- Carries the glass code disc of a 20-bit encoder on the end of a motor shaft.
- Datum: the shaft's end face. The last 9 mm of the shaft are 9.995 in diameter, with an M4 thread 9 deep in the end. Beyond them lies a 15 mm journal with a flat, 5.5 from the axis, which ends 11.5 mm from the datum and sets the hub's angle. A circlip ends 13 mm from the datum.
- Disc: 46 outside, 12.01 bore, 1 thick, bonded; its seat must lie 5 mm beyond the datum and its centre stay on the axis.
- A fixed plate with an 18 mm hole surrounds the shaft from 2.5 to 5 mm before the datum. A circuit board with a 15 mm hole starts 8 mm beyond it.
- Up to 95 °C, 3000 rpm. 20,000 a year.

Each hundredth off centre shows as an angle error, so everything hangs on two fits that must run true: the 10 mm bore on the shaft and the 12 mm nose in the disc. I turn the hub from bar and cut both in one holding.

Aluminium would be easier to cut, but from 20 to 95 °C a 12 mm nose would outgrow the glass by 12 × 14e-6 × 75 = 0.013 mm, more than the 0.01 of play, and strain the disc. Stainless 420 grows almost like glass and resists rust.

A web 3 mm thick rests on the shaft's end, and one M4 screw pulls it down. Its head sinks 4 mm into the nose, so the top stays 1 mm below the board. The disc lies on a 20 mm flange, which gives the adhesive its area. The body is 16 mm and clears the fixed plate by 1 mm. At the foot a tang, 2.5 mm long, lies along the shaft's flat with 0.1 mm of play.

CAD program (build123d, mm):

```python
"""Encoder hub. z runs along the shaft toward the board; the datum, the shaft's end face, lies at z = 113."""

from build123d import *

LEAD_IN = 0.5
STUB_D = 10
STUB_TO = 113
FLAT_AT = 5.5
TANG_FROM = 102
TANG_PLAY = 0.1
HUB_D, HUB_FROM, HUB_TOP, HUB_FLANGE_D, HUB_FLANGE_T, HUB_NOSE_D, HUB_WEB = 16, 104.5, 120, 20, 1.5, 12, 3
DISC_Z = 118
CLEARANCE = {2.5: 2.9, 3: 3.4, 4: 4.5}


def outline(points, plane=Plane.XY):
    """A closed outline; a third number rounds that corner."""
    with BuildSketch() as sketch:
        with BuildLine():
            Polyline(*[p[:2] for p in points], close=True)
        make_face()
        for x, y, radius in (p for p in points if len(p) == 3):
            fillet(sketch.vertices().sort_by_distance((x, y, 0))[0], radius)
    face = sketch.face()
    return plane * (face if face.normal_at().Z > 0 else -face)


def half_section(points):
    """Radius and z of a round body."""
    return outline(points, Plane.XZ)


def inside_of(profile):
    return half_section([(0, profile[0][1]), *profile, (0, profile[-1][1])])


HUB_SEAT = STUB_TO + HUB_WEB
HUB_FRONT = [(HUB_D / 2 - 0.3, TANG_FROM), (HUB_D / 2, TANG_FROM + 0.3), (HUB_D / 2, DISC_Z - HUB_FLANGE_T), (HUB_FLANGE_D / 2, DISC_Z - HUB_FLANGE_T), (HUB_FLANGE_D / 2, DISC_Z)]
HUB_REAR = [(HUB_NOSE_D / 2 - 0.3, HUB_TOP), (HUB_NOSE_D / 2, HUB_TOP - 0.3), (HUB_NOSE_D / 2, DISC_Z), (HUB_FLANGE_D / 2, DISC_Z)]
HUB_BORE = [(STUB_D / 2 + LEAD_IN, TANG_FROM), (STUB_D / 2 + LEAD_IN, HUB_FROM), (STUB_D / 2, HUB_FROM + LEAD_IN), (STUB_D / 2, STUB_TO)]
HUB_COUNTERBORE_D = 8

with BuildPart() as part:
    revolve(inside_of(HUB_FRONT + HUB_REAR[-2::-1]), Axis.Z)
    revolve(inside_of(HUB_BORE), Axis.Z, mode=Mode.SUBTRACT)
    with Locations((FLAT_AT + TANG_PLAY, 0, HUB_FROM)):
        Box(HUB_D, 2 * HUB_D, HUB_FROM - TANG_FROM, align=(Align.MAX, Align.CENTER, Align.MAX), mode=Mode.SUBTRACT)
    with Locations((0, 0, HUB_TOP)):
        CounterBoreHole(CLEARANCE[4] / 2, HUB_COUNTERBORE_D / 2, HUB_TOP - HUB_SEAT)

result = part.part
```
